- The part closes a mini quadcopter's body from below and houses its cell.
- Datum: floor under the body's middle, nose toward -y, mm.
- Cell: 20 x 27 x 6.5, lying on a 0.5 pad. It needs air.
- Camera board: 24.4 x 16.2, underside at z 13.8, to be supported at its edges.
- Upper shell: meets at z 15.6. Its four posts, about 2.9 across, end at z 11.7 at (±17.2, ±17.2), each with a pilot for a 1.4 screw with a 2.7 head.
- Arm drums of radius 4.25, undersides at z 12.8, turn on those posts from the outward diagonal 118° anticlockwise. Beams are 5.2 wide; 0.5 leads wrap round the drums.
- Camera: 5.5 square, behind the nose on z 15.6, with a 6.5 square base from y -13.3 back; its ring's spigot is 5.0 across.
- Charge socket: 4.25 wide, above the seam in the middle of the right side (-x). A lamp under it must shine out below the seam, down to z 14.4.
- 16.1 from its post, an arm may take 20 N up in a landing, or 20 N clockwise, which a heel 38° clockwise of the beam passes on.
- Yearly need: 200,000.

Everything here hangs below one seam and can draw straight out of a tool, so this is a single ABS moulding with 0.9 mm walls. The belly box is 22.5 x 30 mm outside at its base and ends 4 mm above the floor. Inside it is 20.7 mm wide at the bottom, which leaves the cell 0.35 mm a side. Two slots on each side let air in, and two more in the deck pass it by the camera board's edges.

At each corner an ear, 1.4 mm thick, carries the post in a shallow socket. The screw pulls post and ear together through 0.9 mm of plastic, and the drum above keeps 0.1 mm of clearance. A web ties each ear to the belly's corner, because landing loads arrive there. A curved wall beside the drum stops the heel; its channel, of 5.2 mm radius, holds the wrapping leads. Two ribs, 5.7 mm apart, keep the camera square.

The model, in CadQuery:

```python
"""Lower shell."""

import math
import cadquery as cq

PIVOT = 17.2  # the fold pivots stand at x, y = +-PIVOT
FOLD = 118  # anticlockwise from above
WALL = 0.9
DRAFT = 1
SLOPE = math.tan(math.radians(DRAFT))
SEAM = 15.6  # between the shells
CORNERS = {"front right": 225, "front left": 315, "rear left": 45, "rear right": 135}  # heading of each open arm
VALLEY = (8.6, 0, 23.6)
NOSE, WAIST, HIP = 16, 14.4, (17.8, 14)  # the body's outline at the seam, from its middle
PORT_W = 4.6
PORT_BACK = 11
PORT_CHEEK_W = 8.4
PORT_CHEEK_OUT = 15.3
PORT_SILL = 14.4
CROWN_R = 5.3
EAR_BASE, EAR_TOP = 11.3, 12.7
EAR_BOSS_R, EAR_BOSS_BASE = 2.4, 10.1  # under the ear, round the screw's head
WEB_R, WEB_BASE, WEB_ARC = 9, 11.4, (147, 215)  # ties each ear to the belly's corner
BULGE_R = 6.1
BULGE_BASE = 13.4
CHANNEL_R, CHANNEL_FLOOR, CHANNEL_ARC = 5.2, 14.15, (157, 288)  # the leads wrap in here as the arm folds
DRUM_R, DRUM_GAP = 4.25, 0.15
STOP_AT = -38  # the curved wall's end and the arm's heel meet on this radius, so the stop pushes along the wall
POST_D = 3
POST_END = 11.7
DECK = 12.9
BELLY_BASE, BELLY_TOP_SIZE, BELLY_BASE_SIZE, BELLY_CORNER, BELLY_EDGE = 4, (23, 31.8), (22.5, 30), 1.4, 0.7
VENTS, VENT_W, VENT_TOP, VENT_IN = (6, 11.1), 1.7, 7.3, 8.5
DECK_VENT_X, DECK_VENT_L = (10.3, 13), 7  # under each edge of the camera board
ARM_SEAM = 16.4
BEAM_W = 5.2
SCREW_HEAD_D = 2.7
CLEAR_D = 1.6
SCREW_SEAT = POST_END - WALL
BEZEL_SPIGOT_D = 5
CAMERA_W = 5.5
PIVOTS = [cq.Location((0, 0, 0), (0, 0, 1), heading) * cq.Location((PIVOT * math.sqrt(2), 0, 0))
          for heading in CORNERS.values()]  # +X along the open arm


def polar(radius, angle):
    return radius * math.cos(math.radians(angle)), radius * math.sin(math.radians(angle))


def spun(body, angle):
    return body.rotate((0, 0, 0), (0, 0, 1), angle)


def turned(profile, arc=(0, 360)):
    """A body of revolution about the Z axis, from (radius, z) points."""
    ring = cq.Workplane("XZ").polyline(profile).close().revolve(arc[1] - arc[0], (0, 0, 0), (0, 1, 0))
    return spun(ring, arc[0])


def sector(inner, outer, z0, z1, arc=(0, 360)):
    return turned([(inner, z0), (outer, z0), (outer, z1), (inner, z1)], arc)


def block(x0, x1, y0, y1, z0, z1, draft=DRAFT):
    """A box with its full size at z0, which narrows toward z1."""
    base = cq.Plane(((x0 + x1) / 2, (y0 + y1) / 2, z0), (1, 0, 0), (0, 0, z1 - z0))
    return cq.Workplane(base).rect(x1 - x0, y1 - y0).extrude(abs(z1 - z0), taper=draft)


def past_stop(z0, z1, draft=0.6):
    """What lies on the arm's side of the open stop's face, with draft from z0 to z1."""
    return spun(block(0, 2 * CROWN_R, 0, CROWN_R, z0, z1, draft), STOP_AT)


def polygon_face(points):
    return cq.Face.makeFromWires(cq.Wire.makePolygon([cq.Vector(x, y, 0) for x, y in points], close=True))


def swing():
    """What a beam sweeps between its two stops, in its pivot's frame."""
    half, reach = BEAM_W / 2, 2 * CROWN_R

    def folded(along):
        return (cq.Location((0, 0, 0), (0, 0, 1), FOLD) * cq.Location((along, half, 0))).toTuple()[0][:2]

    return [(0, -half), (reach, -half), polar(1.5 * reach, FOLD / 2), folded(reach), folded(0)]


def outline(inset=0):
    """The body in plan, at the seam."""
    plan = polygon_face([(HIP[1], -NOSE), (HIP[0], -HIP[1]), (WAIST, 0), HIP, (HIP[1], NOSE),
                         (-HIP[1], NOSE), (-HIP[0], HIP[1]), (-WAIST, 0), (-HIP[0], -HIP[1]), (-HIP[1], -NOSE)])
    area = polygon_face(swing())
    rim = plan.cut(*[area.moved(pivot) for pivot in PIVOTS]).Faces()[0].outerWire()
    return rim.offset2D(-inset, "intersection")[0] if inset else rim


def wall_prism(inset, z):
    """The outline drawn from the seam to z, with draft."""
    rim = outline(inset)
    lean = abs(z - SEAM) * SLOPE / NOSE
    sections = [rim.translate(cq.Vector(0, 0, SEAM)), rim.scale(1 - lean).translate(cq.Vector(0, 0, z))]
    return cq.Workplane(obj=cq.Solid.makeLoft(sections, True))


def nose_cylinder(radius, y0, y1):
    """A round on the camera's axis."""
    return cq.Solid.makeCylinder(radius, y1 - y0, cq.Vector(0, y0, SEAM), cq.Vector(0, 1, 0))


def belly(inset=0):
    """The cell's box, from its floor to the deck."""
    sections = []
    for z, (w, l) in ((BELLY_BASE + inset, BELLY_BASE_SIZE), (DECK + inset, BELLY_TOP_SIZE)):
        section = cq.Sketch().rect(w - 2 * inset, l - 2 * inset).vertices().fillet(BELLY_CORNER + inset).reset()  # stouter in the corners, where the ears bear on it
        sections.append(section.moved(cq.Location((0, 0, z))))
    box = cq.Workplane("XY").placeSketch(*sections).loft(ruled=True)
    if not inset:
        box = box.faces("<Z").edges().fillet(BELLY_EDGE)
    return box


def lower_room():
    """The hollow of the lower shell, with the seats of the four drums."""
    room = wall_prism(WALL, DECK + WALL).union(belly(WALL))
    seat = (
        turned([(0, EAR_TOP), (DRUM_R + DRUM_GAP, EAR_TOP), (DRUM_R + DRUM_GAP + 0.04, SEAM), (0, SEAM)])
        .union(sector(DRUM_R, CHANNEL_R, CHANNEL_FLOOR, SEAM, CHANNEL_ARC))
        .union(turned([(0, POST_END), (POST_D / 2 - 0.02, POST_END), (POST_D / 2 - 0.01, EAR_TOP - 0.15),
                       (POST_D / 2 + 0.15, EAR_TOP), (0, EAR_TOP)]))  # the post's socket
    )
    for pivot in PIVOTS:
        room = room.union(cq.Workplane(obj=seat.val().moved(pivot)))
    deck_vent = block(*DECK_VENT_X, -DECK_VENT_L / 2, DECK_VENT_L / 2, DECK + WALL, DECK)
    for angle in (0, 180):
        room = room.union(spun(deck_vent, angle))
    return room.union(block(-PORT_CHEEK_OUT - 0.5, -VALLEY[0], -PORT_W / 2, PORT_W / 2, SEAM, PORT_SILL))  # the charge lamp shines out here


def make_ear():
    plate = (
        cq.Workplane("XZ")
        .moveTo(0, EAR_BOSS_BASE)
        .lineTo(EAR_BOSS_R, EAR_BOSS_BASE)
        .lineTo(CROWN_R - 0.7, EAR_BASE)
        .lineTo(CROWN_R - 0.3, EAR_BASE)
        .tangentArcPoint((0.3, 0.3))
        .lineTo(CROWN_R, EAR_TOP)
        .lineTo(0, EAR_TOP)
        .close()
        .revolve(360, (0, 0, 0), (0, 1, 0))
    )
    return (
        turned([(0, EAR_TOP), (CROWN_R, EAR_TOP), (CROWN_R, BULGE_BASE), (BULGE_R - 0.04, BULGE_BASE), (BULGE_R, SEAM), (0, SEAM)])
        .cut(past_stop(ARM_SEAM, EAR_TOP))
        .union(plate)
        .union(turned([(DRUM_R, WEB_BASE), (WEB_R - 1, WEB_BASE), (WEB_R, DECK + 0.1), (DRUM_R, DECK + 0.1)], WEB_ARC))
        .cut(cq.Workplane("XY", origin=(0, 0, EAR_TOP)).polyline(swing()).close().extrude(SEAM))
    )


def make_lower_shell():
    shell = (
        wall_prism(0, DECK)
        .union(belly())
        .union(block(-PORT_CHEEK_OUT, -PORT_BACK, -PORT_CHEEK_W / 2, PORT_CHEEK_W / 2, SEAM, BULGE_BASE, 3))
    )
    ear = make_ear().val()
    for pivot in PIVOTS:
        shell = shell.union(cq.Workplane(obj=ear.moved(pivot)))
    shell = shell.cut(lower_room())
    # the screw's counterbore
    screw = turned([(0, EAR_BOSS_BASE), (SCREW_HEAD_D / 2 + 0.15, EAR_BOSS_BASE), (SCREW_HEAD_D / 2 + 0.1, SCREW_SEAT),
                    (CLEAR_D / 2, SCREW_SEAT), (CLEAR_D / 2, SEAM), (0, SEAM)]).val()
    for pivot in PIVOTS:
        shell = shell.cut(cq.Workplane(obj=screw.moved(pivot)))
    shell = shell.cut(cq.Workplane(obj=nose_cylinder(BEZEL_SPIGOT_D / 2 + 0.05, -NOSE - 1, WALL + 0.5 - NOSE)))
    for y in VENTS:
        vent = block(VENT_IN, WAIST, y - VENT_W / 2, y + VENT_W / 2, BELLY_BASE - 0.1, VENT_TOP)
        for angle in (0, 180):
            shell = shell.cut(spun(vent, angle))
    for side in (-1, 1):  # ribs that clock the camera
        rib = (
            cq.Workplane("YZ", origin=(side * (CAMERA_W / 2 + 0.1 + WALL / 2), 0, 0))
            .polyline([(0.5 - NOSE, SEAM), (1.4 - NOSE, SEAM), (2.2 - NOSE, SEAM - 1), (2.3 - NOSE, BELLY_BASE + WALL / 2),
                       (1.5 - NOSE, BELLY_BASE + WALL / 2), (0.5 - NOSE, DECK)])
            .close()
            .extrude(WALL / 2, both=True)
        )
        shell = shell.union(rib)
    return shell


result = make_lower_shell()
```
